- Turns a hand-driven worm's motion into a 3 mm to-and-fro of a lamp's aiming arm, with no end stop.
- Datum: upright stem axis, at the worm's mesh height; heights upward.
- Worm: acetal, single start, module 0.9, pitch diameter 12 mm, axis 15 mm away, leaning 4.3° to suit straight teeth. Ratio 20 to 1.
- Housing bore, entered from below: 15.2 mm from 14.5 to 23.8 mm, its mouth flared for the O-ring; 12.2 mm up to 33.7 mm; then an 8.2 mm hole through a floor 2.2 mm thick.
- Arm: 5.5 mm wide, bears sideways at 29.5 mm with up to 11.5 N, through a window from about 25.6 to 33.5 mm.
- Bought neighbours: 12 x 2 mm O-ring below the 23.8 mm step; DIN 6799 clip, size 6, above the floor.
- Spray below, hot air above, road vibration.
- 150,000 a year.

Gear, stem and eccentric are one moulding, so no joint can slip. PA6-GF30 is stiff, and unlike the acetal worm it runs against.

Twenty straight teeth of module 0.9 give an 18 mm pitch circle, and leave the cavity without a side action. The 3 mm stroke sets the eccentric's throw at 1.5 mm. At 8.8 mm diameter it reaches 4.4 + 1.5 = 5.9 mm from the axis, so it passes up the 12.2 mm bore. 

A 15 mm journal runs below the seal and an 8 mm one in the floor. Between the lower journal and the housing's step, a 12 mm core leaves 2.8 mm of height for the O-ring.

The eccentric's top bears under the floor and the clip sits above it. Their faces are 2.6 mm apart, which leaves about 0.4 mm of end play. Cores from below keep the walls near 2 mm. Two slides form the eccentric and the clip's groove.

CAD program (CadQuery, mm):

```python
"""Adjuster gear. z runs up the stem's axis; z = 0 lies 51 mm above the worm's mesh height."""

from math import acos, cos, pi, radians, sin, tan
import cadquery as cq

WALL = 2
LEAST_DRAFT = 0.55
MODULE, TEETH, PRESSURE, BACKLASH = 0.9, 20, 20, 0.16
GEAR_Z = -51
GEAR_W = 9.5
STEM_D = 15
SEAL_D = 12
GLAND_Z = -27.2
GLAND_L = 2.8
PILOT_D, STEM_TOP, FLOOR_Z = 8, -12, -17.3  # the stem's upper journal, in the housing's floor
CLIP_D = 6
CLIP_T = 0.7
CLIP_Z = -14.7
CAM_D = 8.8
THROW = 1.5
CAM_BOTTOM = -25.3


def turned(profile):
    """A body of revolution from corners (radius, place along the axis, and a fillet if there is one)."""
    points = [c[:2] for c in profile]
    sketch = cq.Sketch().polygon(points + points[:1])
    for c in profile:
        if len(c) == 3:
            corner = cq.selectors.NearestToPointSelector((c[0], c[1], 0))
            sketch = sketch.vertices(corner).fillet(c[2]).reset()
    return cq.Workplane("XZ").placeSketch(sketch).revolve(360, (0, 0, 0), (0, 1, 0))


def gear_outline():
    """Involute teeth, each flank an arc through three of its points."""
    pitch_r = MODULE * TEETH / 2
    base, root, tip = pitch_r * cos(radians(PRESSURE)), pitch_r - 1.25 * MODULE, pitch_r + MODULE

    def involute(r):
        return tan(acos(base / r)) - acos(base / r)

    def half(r):
        return (pi * MODULE / 2 - BACKLASH / 2) / (2 * pitch_r) + involute(pitch_r) - involute(max(r, base))

    def at(r, side, k):
        angle = 2 * pi * k / TEETH + side * half(r)
        return (r * cos(angle), r * sin(angle))

    outline = cq.Workplane("XY", origin=(0, 0, GEAR_Z - GEAR_W / 2)).moveTo(*at(root, -1, 0))
    for k in range(TEETH):
        outline = (
            outline.lineTo(*at(base, -1, k))
            .threePointArc(at(pitch_r, -1, k), at(tip, -1, k))
            .lineTo(*at(tip, 1, k))
            .threePointArc(at(pitch_r, 1, k), at(base, 1, k))
            .lineTo(*at(root, 1, k))
            .lineTo(*at(root, -1, k + 1))
        )
    return outline.close()


def gear_core():
    bottom, gland = GEAR_Z - GEAR_W / 2, GLAND_Z - GLAND_L - WALL
    core = turned([(0, bottom), (5.7, bottom), (5.4, gland, 0.6), (4, gland, 0.6), (3.9, CAM_BOTTOM - WALL, 0.5), (1.4, CAM_BOTTOM - WALL),
                   (1.25, STEM_TOP - WALL, 1), (0, STEM_TOP - WALL)])
    cam_core = turned([(0, gland), (2.2, gland), (2.05, FLOOR_Z - WALL, 0.5), (0, FLOOR_Z - WALL)])
    return core.union(cam_core.translate((0, THROW - 0.3, 0)))


pilot, gland, groove_top = PILOT_D / 2, GLAND_Z - GLAND_L, CLIP_Z + CLIP_T + 0.05
stem = turned([(0, GEAR_Z), (STEM_D / 2 + 0.2, GEAR_Z), (STEM_D / 2, gland), (SEAL_D / 2, gland), (SEAL_D / 2 - 0.05, CAM_BOTTOM), (0, CAM_BOTTOM)])
cam = cq.Workplane("XY", origin=(0, THROW, CAM_BOTTOM)).circle(CAM_D / 2).extrude(FLOOR_Z - CAM_BOTTOM)
journal = turned([(0, FLOOR_Z), (pilot, FLOOR_Z), (pilot, CLIP_Z), (CLIP_D / 2, CLIP_Z), (CLIP_D / 2, groove_top), (pilot, groove_top),
                  (pilot, STEM_TOP - 1), (pilot - 1, STEM_TOP), (0, STEM_TOP)])
gear = gear_outline().extrude(GEAR_W, taper=LEAST_DRAFT)

result = stem.union(cam).union(journal).union(gear).cut(gear_core())
```
